- Large removable cover on the pod of an unmanned aircraft, over avionics, fuel fittings and the front of the engine bay.
- Stations count from the nose tip, heights from the pod's parting plane.
- The pod's opening starts 71.6 mm above the plane. Its front edge is an arch, from station 651.6 in the middle to 691.6 at 132 mm to each side. The pod ends at 1,140.
- The outer face continues the pod's.
- Six M3 screws hold it, at 735, 905 and 1,080 on both sides, 80 mm up.
- A daily-access panel, 211 mm wide, fills stations 787.7 to 1,064.3 of it. The panel's lip, of 1.8 mm nylon, is bonded under this cover round the window.
- The engine's air box, 100 mm wide from station 1,125, with its top 65 mm above the plane, stays uncovered from above.
- Suction at 120 km/h: about 80 N. Outdoor use.
- 40 a year.

This is a thin, wide frame round another opening, so it must hold its curve with little material. Carbon fabric on a foam core, 1.5 mm thick, does that. Laid up in a mould of the pod's own outline, it continues the pod's surface without hand fitting.

I trim it to leave 0.8 mm to the pod at the front and sides. The panel's window is 278 by 212 mm with 86 mm radii in front, which keep sharp corners out of the skin. Beside it only 9 to 14 mm remains in plan, least at the rear; that is the weakest place, and the lip under the panel has to back it up.

At the rear a notch 106 mm wide starts at station 1,123, which leaves 3 mm beside the air box and 2 mm ahead of it in plan. The box's top lies about 45 mm below the skin there, so the two don't touch when the engine sways on its rubber mounts. The six holes are 3.4 mm. Each screw holds about 13 N of suction. Tightening loads the skin far more: at 0.3 N m an M3 screw presses with about 500 N, or 30 MPa under its 5.7 mm head, while such foam crushes at 1 to 2 MPa. So solid carbon takes the core's place round each hole, 15 mm across and 1.5 mm thick, which leaves the cover's shape as it is. It runs out to the lower edge, where only about half a millimetre of core would remain. The six solid areas add about 2 g in all.

The model, in CadQuery:

```python
"""Main hatch. Stations run along -y from the nose tip; the pod's parting plane lies at z = 430."""

import math
import cadquery as cq

BOND = 0.15  # a glue line
DRAFT, OVERRUN = 3, 30  # of the moulds, and how far they run on past a skin's trimmed end
SKIN = 1.5
POD_Z = 430
# rows: station, centre, half width, bottom, widest line, top, fullness
POD = ((0, 0, 124, 282, POD_Z, 556, 2.5), (200, 0, 125, 280, POD_Z, 557, 2.5), (420, 0, 128, 276, POD_Z, 561, 2.7), (660, 0, 132.5, 271, POD_Z, 566, 3.3),
       (750, 0, 132.5, 271, POD_Z, 568, 3.4), (950, 0, 124, 278, POD_Z, 565, 3.4), (1140, 0, 110, 290, POD_Z, 546, 3.4))
NOSE_JOINT, POD_END = 612, 1140
HATCH_Z, HATCH_FRONT, HATCH_SHOULDER = 502, 652, (132, 692)
HATCH_GAP = 0.4
HATCH_NOTCH = (106, 1123)  # width and front edge, round the air box
PANEL_FRONT, PANEL_END, PANEL_HALF, PANEL_REAR_HALF = 787, 1065, 106, 98
HATCH_SCREWS = (735, 905, 1080)


def solve(function, low, high):
    """Where a steady function passes zero."""
    for _ in range(40):
        middle = (low + high) / 2
        low, high = (middle, high) if function(middle) * function(low) > 0 else (low, middle)
    return low


def blend(rows, at):
    """The row at a place, on curves that pass through the given rows and never overshoot them."""
    rates = [[(v - u) / (b[0] - a[0]) for u, v in zip(a, b)] for a, b in zip(rows, rows[1:])]
    slopes = [rates[0], *([2 * p * q / (p + q) if p * q > 0 else 0 for p, q in zip(a, b)] for a, b in zip(rates, rates[1:])), rates[-1]]
    k = min(max(sum(r[0] <= at for r in rows) - 1, 0), len(rows) - 2)
    h = rows[k + 1][0] - rows[k][0]
    t = (at - rows[k][0]) / h
    return [(1 + 2 * t) * (1 - t) ** 2 * a + t * (1 - t) ** 2 * h * p + t * t * (3 - 2 * t) * b + t * t * (t - 1) * h * q for a, b, p, q in zip(rows[k], rows[k + 1], slopes[k], slopes[k + 1])]


def hull_point(station, angle):
    """A point of the upper skin: the angle runs from the right rim (0) to the left one (180)."""
    _, x, half, _, mid, top, full = blend(POD, station)
    c, s = math.cos(math.radians(angle)), math.sin(math.radians(angle))
    r, high = (abs(c) ** full + abs(s) ** full) ** (-1 / full), top - mid
    return cq.Vector(x + (half - math.tan(math.radians(DRAFT)) * high * r * s) * r * c, -station, mid + high * r * s)


def hull_plane(station, angle, inset=0.0):
    """The plane that touches the skin there, set in by a wall; it faces outward."""
    along = hull_point(station + 0.001, angle) - hull_point(station - 0.001, angle)
    across = hull_point(station, angle + 0.01) - hull_point(station, angle - 0.01)
    out = across.normalized().cross(along.normalized()).normalized()
    return cq.Plane(hull_point(station, angle) - out * inset, xDir=along.normalized(), normal=out)


def hull_arc(station, inset, flat):
    """Points across the upper half of the hull, a wall inside the skin; flat keeps them in one plane."""
    places = [hull_plane(station, 180 * k / 20, inset).origin for k in range(21)]
    y = sum(p.y for p in places) / len(places)
    return [cq.Vector(p.x, y if flat else p.y, POD_Z if k in (0, 20) else p.z) for k, p in enumerate(places)]


def hull_wire(station, inset, skirt, flat):
    """The outline of the upper half at a station, with a skirt past the widest line."""
    arc = hull_arc(station, inset, flat)
    flare, drop = cq.Vector(skirt * math.tan(math.radians(DRAFT)), 0, 0), cq.Vector(0, 0, skirt)
    corners = [arc[-1], arc[-1] - flare - drop, arc[0] + flare - drop, arc[0]]
    return cq.Wire.assembleEdges([
        cq.Edge.makeSpline(arc, parameters=list(range(len(arc)))),
        *(cq.Edge.makeLine(a, b) for a, b in zip(corners, corners[1:])),
    ])


def hull_body(start, end, inset, skirt):
    """The upper half of the hull between two stations, lofted through sections about 30 apart."""
    fine = [start + (end - start) * (1 - math.cos(math.pi * k / 600)) / 2 for k in range(601)]
    halves = [blend(POD, s)[2] for s in fine]
    run = [0]
    for a, b, u, v in zip(fine, fine[1:], halves, halves[1:]):
        run.append(run[-1] + math.hypot(b - a, v - u) / 30)
    count = round(run[-1])
    stations = [start, *(next(s for s, r in zip(fine, run) if r > run[-1] * k / count) for k in range(1, count)), end]
    return cq.Solid.makeLoft([hull_wire(s, inset, skirt, flat=s in (start, end)) for s in stations])


def hull_skin(start, end, wall):
    """The layer under the upper half of the hull's skin, run on past both stations."""
    outer = hull_body(start - OVERRUN, end + OVERRUN, 0, 1)
    inner = hull_body(start - OVERRUN - 8, end + OVERRUN + 8, wall, 6)
    return cq.Workplane(obj=outer).cut(cq.Workplane(obj=inner))


def hatch_plan(gap):
    """What lies aft of the main hatch's arched front edge."""
    half, shoulder = HATCH_SHOULDER
    return (
        cq.Workplane("XY", origin=(0, 0, HATCH_Z + gap))
        .moveTo(half, -shoulder - gap)
        .threePointArc((0, -HATCH_FRONT - gap), (-half, -shoulder - gap))
        .lineTo(-half, -POD_END)
        .lineTo(half, -POD_END)
        .close()
        .extrude(600 - HATCH_Z - gap)
    )


panel = (
    cq.Workplane("XY", origin=(0, 0, HATCH_Z + 4))
    .polyline([
        (PANEL_HALF + 4, -PANEL_FRONT),
        (PANEL_REAR_HALF, -PANEL_END),
        (-PANEL_REAR_HALF, -PANEL_END),
        (-PANEL_HALF - 4, -PANEL_FRONT),
    ])
    .close()
    .extrude(600 - HATCH_Z - 4)
    .edges("|Z").edges(">Y").fillet(86)
    .edges("|Z").edges("<Y").fillet(6)
)

notch = (
    cq.Workplane("XY", origin=(0, -HATCH_NOTCH[1] - 25, HATCH_Z + 4))
    .rect(HATCH_NOTCH[0], 50)
    .extrude(600 - HATCH_Z - 4)
    .edges("|Z").fillet(14)
)

hatch = (
    hull_skin(NOSE_JOINT + BOND, POD_END, SKIN)
    .intersect(hatch_plan(HATCH_GAP))
    .cut(panel)
    .cut(notch)
)

# through solid carbon, 15 across and out to the lower edge, in place of the foam core
for station in HATCH_SCREWS:
    right = solve(lambda angle: hull_point(station, angle).z - (HATCH_Z + 8), 0.1, 90)
    for angle in (right, 180 - right):
        hatch = hatch.cut(cq.Workplane(hull_plane(station, angle, inset=4)).circle(1.7).extrude(8))

result = hatch
```
